This is the outer body of the first segment of a prosthetic middle finger. Datum: knuckle axis on the finger's centreline, x toward the middle joint, z toward the palm side.

1. It holds two steel side plates, 1.21 mm thick, with inner faces 3.9 mm either side of the centreline. Their palm edges reach z = 10.5 at x = 10.5.
2. Pivots of 3 mm cross at x = 0 and x = 36. Each is closed by countersunk screws with 4.48 mm heads, flush 6.8 mm from the centreline.
3. A 2 mm drive pin, 12 mm long, moves from (10.5, 7.5) through (13.8, 6.6) to (16.5, 4.6). The steel takes its load.
4. A spring's leg stands on an inner floor at z = -4.5.
5. The knuckle and the next segment swing through about 90 degrees inside its ends.
6. A bag's handle presses with 38 N near x = 14.
7. Neighbouring fingers limit the width to 16 mm.
8. It meets sweat and knocks; 1,000 a year.

Steel carries the joints, so this piece has to enclose, locate and survive knocks. Glass-filled nylon, PA6-GF30, does that, and moulding gives the rounded outside and the inner channel in one shot.

The channel opens toward the palm side and widens by 0.55 degrees a side, so the core draws out while the plates still fit closely for gluing. The holes and slots across the finger need a slide on each side of the mould, as the holes are countersunk from both outsides. The slides also form the flanks, which have no draft.

The width is 13.6 mm at the joints, where the screw heads sink in, and 12.6 mm at the waist, where about 1.1 mm of wall remains at the sides and 0.86 mm at the rounded corners beside the floor. The floor is 1.2 mm thick and runs only from x = 8 to x = 30.5; beyond that the channel is open for the swinging parts.

The drive pin's slot is 2.4 mm wide, 0.2 mm clear of the pin on each side, so the pin bears on steel only. Near the drive pin the palm edge stays 0.3 mm below the steel plates, so a bag's handle rests on them.

The part in FreeCAD (millimetres):

```python
"""Proximal shell long."""

import math
import FreeCAD as App
import Part
from FreeCAD import Vector

PIVOT_D = 3.0
DRIVE_PIN, FOLD_MID, FOLD_END, FOLD_W = (10.5, 7.5), (13.8, 6.6), (16.5, 4.6), 2.2  # the slot that lets a finger fold
CHEEK_IN, CHEEK_T = 3.9, 1.21
CHEEK_OUT = CHEEK_IN + CHEEK_T
SHELL_HALF, SHELL_WAIST, SHELL_BACK, SHELL_FLOOR = 6.8, 6.3, -5.7, -4.5


def polar(r, angle, about=(0, 0)):
    return about[0] + r * math.cos(math.radians(angle)), about[1] + r * math.sin(math.radians(angle))


def joined(arcs):
    """A face from corners (start, middle, end), each an arc or a point, with straight lines between them."""
    edges = []
    for (a, m, b), (following, _, _) in zip(arcs, arcs[1:] + arcs[:1]):
        if (a - b).Length > 1e-6:
            edges.append(Part.Arc(a, m, b).toShape())
        if (following - b).Length > 1e-6:
            edges.append(Part.LineSegment(b, following).toShape())
    return Part.Face(Part.Wire(edges))


def contour(x, corners):
    """A polygon of corners (y, z, radius), drawn at x."""
    points, arcs = [Vector(x, c[0], c[1]) for c in corners], []
    for k, (p, corner) in enumerate(zip(points, corners)):
        u, v = (points[k - 1] - p).normalize(), (points[(k + 1) % len(points)] - p).normalize()
        half, r = u.getAngle(v) / 2, corner[2]
        arcs.append((p + u * (r / math.tan(half)), p + (u + v).normalize() * (r / math.sin(half) - r), p + v * (r / math.tan(half))))
    return joined(arcs)


def belt(y, circles):
    """The outline of a belt laid anticlockwise round circles (x, z, radius), drawn at y; a negative radius is a hollow."""
    normals = []
    for (x0, z0, r0), (x1, z1, r1) in zip(circles, circles[1:] + circles[:1]):
        normals.append(math.degrees(math.atan2(z1 - z0, x1 - x0) - math.acos((r0 - r1) / math.hypot(x1 - x0, z1 - z0))))
    arcs = []
    for k, (x, z, r) in enumerate(circles):
        sweep = (normals[k] - normals[k - 1]) % 360 - (360 if r < 0 else 0)
        ends = [polar(r, normals[k - 1] + sweep * t, (x, z)) for t in (0, 0.5, 1)]
        arcs.append(tuple(Vector(px, y, pz) for px, pz in ends))
    return joined(arcs)


def bore(d, at, way, depth, mouth):
    """A hole from at along way; mouth is the diameter of its 90 degree countersink."""
    lead_in = Part.makeCone(mouth / 2, d / 2, (mouth - d) / 2, at, way)
    return Part.makeCylinder(d / 2, depth, at, way).fuse(lead_in)


def fold_slot(y, grow=0.0):
    start, middle, end = [Vector(x, y, z) for x, z in (DRIVE_PIN, FOLD_MID, FOLD_END)]
    centre, r = Part.Circle(start, middle, end).Center, FOLD_W / 2 + grow
    u0, um, u1 = [(p - centre).normalize() for p in (start, middle, end)]
    ahead0, ahead1 = Vector(0, 1, 0).cross(u0), Vector(0, 1, 0).cross(u1)
    return joined([
        (start + u0 * r, middle + um * r, end + u1 * r),
        (end + u1 * r, end + ahead1 * r, end - u1 * r),
        (end - u1 * r, middle - um * r, start - u0 * r),
        (start - u0 * r, start - ahead0 * r, start + u0 * r),
    ])


def proximal_outside(length):
    halves = [(-5, SHELL_HALF), (3, SHELL_HALF), (length / 2, SHELL_WAIST), (length - 4, SHELL_HALF), (length + 5, SHELL_HALF)]
    sections = [contour(x, [(0, SHELL_BACK, 0), (w, SHELL_BACK + 0.2, 3.2), (w, 12, 0), (-w, 12, 0), (-w, SHELL_BACK + 0.2, 3.2)])
                for x, w in halves]
    shell = Part.makeLoft([s.OuterWire for s in sections], True, True)
    side_view = belt(-8, [(0, -0.2, 4.3), (9, -2, 4.5), (length - 8, -2, 4.5), (length, -0.2, 3.9), (length - 3.6, 11.6, -8.3),
                          (12.5, 2.6, 7.3), (*DRIVE_PIN, 2.7), (4.2, 7.2, -3.0)])
    shell = shell.common(side_view.extrude(Vector(0, 16, 0)))
    shell = shell.cut(fold_slot(-8, 0.1).extrude(Vector(0, 16, 0)))
    for x in (0, length):
        for side in (-1, 1):
            shell = shell.cut(bore(PIVOT_D + 0.1, Vector(x, side * SHELL_HALF, 0), Vector(0, -side, 0), SHELL_HALF, mouth=4.5))
    return shell


def proximal_channel(length):
    """The room between the shell's walls, open where knuckle and distal segment swing."""
    def wide(z):
        return CHEEK_OUT + 0.02 + (z + 3.0) * math.tan(math.radians(0.55))

    floored = [(-wide(SHELL_FLOOR), SHELL_FLOOR, 1.4), (wide(SHELL_FLOOR), SHELL_FLOOR, 1.4), (wide(40), 40, 0), (-wide(40), 40, 0)]
    through = [(-wide(-8), -8, 0), (wide(-8), -8, 0), (wide(40), 40, 0), (-wide(40), 40, 0)]
    channel = contour(-7, floored).extrude(Vector(length + 14, 0, 0))
    knuckle_end = contour(-7, through).extrude(Vector(15, 0, 0))
    distal_end = contour(length - 5.5, through).extrude(Vector(12.5, 0, 0))
    return channel.multiFuse([knuckle_end, distal_end]).removeSplitter()


length = 36  # knuckle to middle joint

result = proximal_outside(length).cut(proximal_channel(length)).removeSplitter()
Part.show(result)
```
